The last joint of a robot wrist hangs on this piece, which swings ±125° about the tilt axis. Just past either end its joint plate lands on a rubber pad on the wrist, which stops it. Datum: the tilt axis (y) where it crosses the tool axis (x, forward).

Tilt gear unit: face y = 114, 236 across; 192 pilot, 10.8 high with its cover; 13 M10 threads on 214, every 25° from straight back to 150° each way. Output housing: face x = 149, M8 at (y, z) = (−103, ±55), (±55, ±103), (104, ±84), (160, ±54); 12 mm dowels at (−82, ±82).

Three steel spur gears run at x = 131 to 146: 80 across at y = 0, 102.5 at y = 86.25 on a fixed 20 mm stud, 55 at y = 160. The last one's shaft runs back along x in a 58 mm pressed steel sleeve with a 66 flange. A mitre pair, 51 across, meets at x = 0, y = 160, driven along the tilt axis.

Peak torque is 4.5 kN·m about y and 2.5 about x. Grease inside, coolant outside. 300 a year.

The gears and the sleeve are steel, and their centres and press fit must hold when warm. Ductile iron grows almost as steel does and is more than twice as stiff as aluminium, so I accept its weight. The bent, hollow shape is sand-cast with cores.

A disc takes the tilt gear unit, with 18 mm of iron under the screw heads. At peak each M10 sees 4,500 / 0.107 / 13 = 3.2 kN sideways. A dome on the disc, bored 66 mm, covers the mitres. A 78 mm duct runs forward from it with the sleeve's 58 mm bore, and a set screw secures the sleeve.

The gears lie in overlapping pockets 20 to 24 mm deep, milled from the joint face in the same set-up as the sleeve's bore, which keeps their centres true. The idler's stud sits in a 3 mm pilot, and a countersunk M8 from behind draws it in. Three M10 × 1 ports serve the grease.

CAD program (build123d, mm):

```python
"""Tilting housing. Forward is -x here. J5 is the tilt joint, J6 the last one."""

import math
from collections import namedtuple
from functools import cache
from build123d import *

PX = (1, 0, 0)
NX = (-1, 0, 0)
PY = (0, 1, 0)
NY = (0, -1, 0)
PITCH = {3: 0.5, 4: 0.7, 5: 0.8, 6: 1, 8: 1.25, 10: 1.5, 12: 1.75, 16: 2, 20: 2.5}
CLEAR = {3: 3.4, 4: 4.5, 5: 5.5, 6: 6.6, 8: 9, 10: 11, 12: 13.5, 16: 17.5}
LEAD_IN = 1
Holes = namedtuple("Holes", "at way d depth kind sink pitch", defaults=("plain", None, None))  # kind: plain, blind, countersunk, tap or ream; sink: (diameter, depth)
Seat = namedtuple("Seat", "plane steps")  # a stepped bore under the plane: (diameter, depth) from the mouth inward


def facing(origin, way, x=None):
    """The plane at origin that looks along way."""
    way = Vector(way)
    return Plane(origin, x or (PY if abs(way.X) > 0.999 else Vector(PX) - way * way.X), way)


def side(y, x=0, z=0):
    """Drawn in x and z; it looks to the near side."""
    return facing((x, y, z), NY)


def station(x, y=0, z=0):
    """Drawn in y and z; it looks to the rear."""
    return facing((x, y, z), PX)


def flipped(plane):
    return Plane(plane.origin, plane.x_dir, -plane.z_dir)


def polar(radius, angle):
    return radius * math.cos(math.radians(angle)), radius * math.sin(math.radians(angle))


def evenly(count, first=0):
    return tuple(first + 360 * k / count for k in range(count))


def grouped(groups, first, each, step):
    return tuple(middle + step * (k - (each - 1) / 2) for middle in evenly(groups, first) for k in range(each))


def ring(pcd, angles):
    return [polar(pcd / 2, a) for a in angles]


def both(half):
    """An outline from its half on the +y side."""
    return [*half, *((x, -y) for x, y in reversed(half))]


def box(x0, x1, y0, y1):
    return [(x0, y0), (x1, y0), (x1, y1), (x0, y1)]


def holes(plane, points, *sizes, **more):
    return Holes([plane.from_local_coords(p) for p in points], plane.z_dir, *sizes, **more)


def grease_port(plane, depth, points=((0, 0),)):
    """Each gear room has two or more: one is filled while another vents. The spur gears' other port is in the output housing"""
    return holes(plane, points, 10, depth, "tap", pitch=1)


Reducer = namedtuple("Reducer", "lip_d lip_t out_pcd out_angles out_m flange_d flange_from flange_to case_pcd case_angles case_m grip pilot_d length bore pin_at ratio")
RED5 = Reducer(188, 20, 166, grouped(2, 90, 5, 14) + grouped(1, 180, 7, 14), 10, 236, 21, 67, 214, tuple(range(-150, 151, 25)), 10, "tapped", 192, 76, 58, (80, 0), 151)
GREASE_WAYS = ring(120, evenly(3))  # through the covers of the J5 and J6 reducers
CARRIER5 = CASE5 = facing((0, 47, 0), PY)
Spur = namedtuple("Spur", "module teeth start end")
HAND_PINION, IDLER, HAND_WHEEL = Spur(2.5, 20, 131, 146), Spur(2.5, 39, 131, 146), Spur(2.5, 30, 131, 146)  # forward from the J5 axis
BEARINGS = {6004: (20, 42, 12), 6007: (35, 62, 14), 6704: (20, 27, 4), 6814: (70, 90, 10), 6820: (100, 125, 13), 6911: (55, 80, 13)}
B6004, B6007, B6704, B6814, B6820, B6911 = BEARINGS.values()


def centres(a, b):
    return a.module * (a.teeth + b.teeth) / 2


SIDE_SHAFT_Y = centres(HAND_PINION, IDLER) + centres(IDLER, HAND_WHEEL)
HAND_JOINT_X = -149
HAND_OUTLINE = both([(-116, 62), (-62, 116), (62, 116), (150, 80), (200, 34)])
HAND_BACK_X, HAND_BACK = -121, both([(-80, 45), (-50, 79), (62, 79), (148, 72), (198, 32)])
TILT_DISC = [(0, 114), (116, 114), (118, 116), (118, 130), (116, 132), (97, 132), (93, 138), (0, 138)]
TILT_LAND_X = -100  # nearer the plate no cutter reaches, so there the disc stands back from the reducer
HAND_SCREWS = both([(-103, 55), (-55, 103), (55, 103), (104, 84), (160, 54)])
HAND_PINS = [(-82, 82), (-82, -82)]
HAND_FACE = facing((HAND_JOINT_X, 0, 0), NX)
SLEEVE_D, SLEEVE_FLANGE, GEAR_FLOOR, DUCT_D = 58, 66, 20, 78
TILT_SEATS = dict(
    tilt=Seat(flipped(CASE5.offset(RED5.flange_to)), [(RED5.pilot_d, 11)]),
    wheel=Seat(HAND_FACE, [(88, GEAR_FLOOR)]),
    idler=Seat(facing((HAND_JOINT_X, centres(IDLER, HAND_WHEEL), 0), NX), [(110, GEAR_FLOOR)]),
    pinion=Seat(facing((HAND_JOINT_X, SIDE_SHAFT_Y, 0), NX), [(SLEEVE_FLANGE + 1, GEAR_FLOOR + 4), (SLEEVE_D, 54)]),
)
STUD_SEAT, STUD_SCREW, STUD_SINK = Seat(TILT_SEATS["idler"].plane.offset(-GEAR_FLOOR), [(B6004[0], 3)]), station(HAND_BACK_X, centres(IDLER, HAND_WHEEL)), 18
TILT_HOLES = dict(
    case=holes(facing((0, TILT_DISC[4][1], 0), PY), ring(RED5.case_pcd, RED5.case_angles), CLEAR[10], 19),
    hand=holes(HAND_FACE, HAND_SCREWS, 8, 18, "tap"),
    pins=holes(HAND_FACE, HAND_PINS, 12, 20, "ream"),
    stud=holes(STUD_SCREW, [(0, 0)], CLEAR[8], 6, "countersunk", sink=(STUD_SINK, (STUD_SINK - CLEAR[8]) / 2)),
    grease=grease_port(facing((0, 200, 0), PY), 13),
    vent=grease_port(facing((0, TILT_DISC[-1][1], 0), PY), 16, GREASE_WAYS[:1]),
    twist_vent=grease_port(station(HAND_BACK_X, -20, -26), 11),
    sleeve=holes(facing((-108, SIDE_SHAFT_Y + DUCT_D / 2, 0), PY), [(0, 0)], 6, 12, "tap"),
)


def outline(plane, points, radius=0):
    with BuildSketch(plane) as sketch:
        area = sum(a[0] * b[1] - a[1] * b[0] for a, b in zip(points, [*points[1:], points[0]]))
        Polygon(*(points if area > 0 else points[::-1]), align=None)
        if radius:
            fillet(sketch.vertices(), radius)
    return sketch.sketch


def inset(points, wall):
    """The outline with each side moved in by wall."""
    area = sum(a[0] * b[1] - a[1] * b[0] for a, b in zip(points, [*points[1:], points[0]]))
    corners, moved = [Vector(p) for p in points], []
    for k, p in enumerate(corners):
        a, b = ((q - r).normalized().rotate(Axis.Z, math.copysign(90, area)) for q, r in ((p, corners[k - 1]), (corners[(k + 1) % len(corners)], p)))
        moved.append(tuple(p + (a + b) * wall / (1 + a.dot(b)))[:2])
    return moved


def prism(plane, points, height, radius=0, draft=0, mode=Mode.ADD):
    """An outline raised from its plane; with draft it narrows on the way."""
    if draft:
        return loft([outline(plane, points, radius), outline(plane.offset(height), inset(points, abs(height) * math.tan(math.radians(draft))), radius)], ruled=True, mode=mode)
    return extrude(outline(plane, points, radius), height, dir=plane.z_dir, mode=mode)


def turned(profile, plane=Plane.XY, mode=Mode.ADD):
    """A profile of (radius, height) revolved about the plane's normal."""
    return revolve(outline(Plane(plane.origin, plane.x_dir, -plane.y_dir), profile), Axis(plane.origin, plane.z_dir), mode=mode)


def revolved(profile):
    with BuildPart() as part:
        turned(profile)
    return part.solid()


def tube(d, start, end, bore=0, plane=Plane.XY, mode=Mode.ADD):
    return turned(box(bore / 2, d / 2, start, end), plane, mode)


def seat_section(seat):
    section, top = [(0, 0)], 0
    for d, depth in seat.steps:
        section += [(d / 2 + LEAD_IN, -top), (d / 2, -top - LEAD_IN), (d / 2, -depth)]
        top = depth
    return [*section, (0, -top)]


def bore(*seats):
    add([seat.plane * revolved(seat_section(seat)) for seat in seats], mode=Mode.SUBTRACT)


def drilled(h):
    """Diameter and depth that the drill cuts for these holes."""
    pitch = h.pitch or PITCH.get(h.d)
    if h.kind == "tap":
        return round(h.d - pitch, 2), h.depth + 3 * pitch
    if h.kind == "ream":
        return h.d - (0.15 if h.d < 13 else 0.25), h.depth + 0.6
    return h.d, h.depth


def drill(*patterns):
    cuts = []
    for h in patterns:
        d, depth = drilled(h)
        section = [(0, 0), *([(h.sink[0] / 2, 0), (h.sink[0] / 2, -h.sink[1]), (h.d / 2, -h.sink[1])] if h.sink else [(h.d / 2, 0)]), (h.d / 2, -h.depth)]
        if h.kind == "countersunk":
            del section[2]
        section += [(d / 2, -h.depth), (d / 2, -depth)] * (depth > h.depth)
        hole = revolved([*section, (0, -depth - 0.3 * d * (h.kind in ("blind", "ream")))])
        cuts += [facing(p, h.way) * hole for p in h.at]
    if cuts:
        add(cuts, mode=Mode.SUBTRACT)


@cache
def tilt_outside():
    with BuildPart() as part:
        loft([outline(station(x), points, 10) for x, points in ((HAND_JOINT_X, HAND_OUTLINE), (HAND_JOINT_X + 6, HAND_OUTLINE), (HAND_BACK_X, HAND_BACK))], ruled=True)
        add(turned(TILT_DISC, facing((0, 0, 0), PY), Mode.PRIVATE) - prism(side(TILT_DISC[1][1]), box(-130, TILT_LAND_X, -80, 80), -2, mode=Mode.PRIVATE))
        prism(side(TILT_DISC[4][1]), both([(-135, 72), (-50, 96)]), 16)
        turned([(0, 130), (46, 130), (43, 192), (35, 200), (0, 200)], facing((0, 0, 0), PY))
        tube(DUCT_D, -130, 0, plane=station(0, SIDE_SHAFT_Y))
    return part.part


@cache
def tilt_room():
    """The way of the J6 drive round the J5 reducer"""
    with BuildPart() as part:
        tube(66, 120, 191, plane=facing((0, 0, 0), PY))
        tube(SLEEVE_D + 2, HAND_JOINT_X + TILT_SEATS["pinion"].steps[-1][1], 0, plane=station(0, SIDE_SHAFT_Y))
    return part.part


with BuildPart() as part:
    add(tilt_outside())
    add(tilt_room(), mode=Mode.SUBTRACT)
    bore(*TILT_SEATS.values(), STUD_SEAT)
    drill(*TILT_HOLES.values())

result = part.part
```
